Where a servo's lead leaves the case, it gets tugged and bent every time the model is worked on. This part protects it there.

- Lead: flat, three cores side by side, each 1.3 mm across.
- Opening: 5.6 mm wide and 2.4 mm high, in a wall 1.5 mm thick. The case closes over the part from below, so it can be laid in sideways.
- Inside: a circuit board begins 2.6 mm behind the wall's outer face.
- Outside: no more than 6.8 mm beyond the wall.
- It must hold itself in the wall, grip the lead and keep it from kinking at the edge.
- Dust, grease from the gears; no water.
- 50,000 a year.

Gear grease is near and the part must flex, so it is moulded in NBR. The neck is 6.0 × 2.8 mm, 0.4 mm more than the opening each way. When the case closes, it squeezes the rubber onto the lead, and that is the grip.

A flange of 7.2 × 5.2 mm on each side of the wall stops the part from being pulled out or pushed in. The inner one is 0.9 mm thick and ends 0.2 mm short of the board. The outer one is 1.6 mm.

Beyond it the section shrinks in a step and then a taper, from 6 × 3.6 to 5.5 × 2.9 mm. The part gets more flexible towards its tip, so the lead bends in a curve and not at the wall. The tip is 5.8 mm out. The passage is a slot of 3.9 × 1.3 mm, the size of the three cores together.

The part in CadQuery (millimetres):

```python
"""Strain relief. Along x, with the outside of the end wall at x = 0; its neck is drawn at its free size."""

import cadquery as cq

Z_LOW_SEAM = 3.5
CASE_WALL = 1.5
Z_LEAD = 5.4
NOTCH_WIDTH, TONGUE_HEIGHT = 5.6, 0.7  # the bottom cover's tongue enters the notch, so the cover fits one way round
NOTCH_HEIGHT = 2 * (Z_LEAD - Z_LOW_SEAM) - TONGUE_HEIGHT
CORE_D = 1.3
RELIEF_FLANGE, RELIEF_FLANGE_THICK, RELIEF_INNER_THICK = (7.2, 5.2), 1.6, 0.9
RELIEF_STEP, RELIEF_STEP_THICK = (6.4, 4.2), 1.0
RELIEF_ROOT, RELIEF_TIP, RELIEF_LENGTH = (6, 3.6), (5.5, 2.9), 5.8
RELIEF_SQUEEZE = 0.4  # notch and tongue close the rubber on the lead


def rounded_rect(size, radius):
    return cq.Sketch().rect(*size).vertices().fillet(radius).reset()


relief = cq.Workplane("YZ")
for size, radius, start, length in (
    ((NOTCH_WIDTH + RELIEF_SQUEEZE, NOTCH_HEIGHT - TONGUE_HEIGHT + RELIEF_SQUEEZE), 0.3, 0, CASE_WALL),
    (RELIEF_FLANGE, 0.6, CASE_WALL, RELIEF_INNER_THICK),
    (RELIEF_FLANGE, 0.6, 0, -RELIEF_FLANGE_THICK),
    (RELIEF_STEP, 0.8, -RELIEF_FLANGE_THICK, -RELIEF_STEP_THICK),
):
    relief = relief.union(
        cq.Workplane("YZ", origin=(start, 0, 0)).placeSketch(rounded_rect(size, radius)).extrude(length)
    )

tail = (
    cq.Workplane("YZ")
    .placeSketch(
        rounded_rect(RELIEF_ROOT, 1.2).moved(cq.Location((0, 0, -RELIEF_FLANGE_THICK - RELIEF_STEP_THICK))),
        rounded_rect(RELIEF_TIP, 1.2).moved(cq.Location((0, 0, -RELIEF_LENGTH))),
    )
    .loft()
)
lead = cq.Workplane("YZ").slot2D(3 * CORE_D, CORE_D).extrude(RELIEF_LENGTH, both=True)

result = relief.union(tail).cut(lead)
```
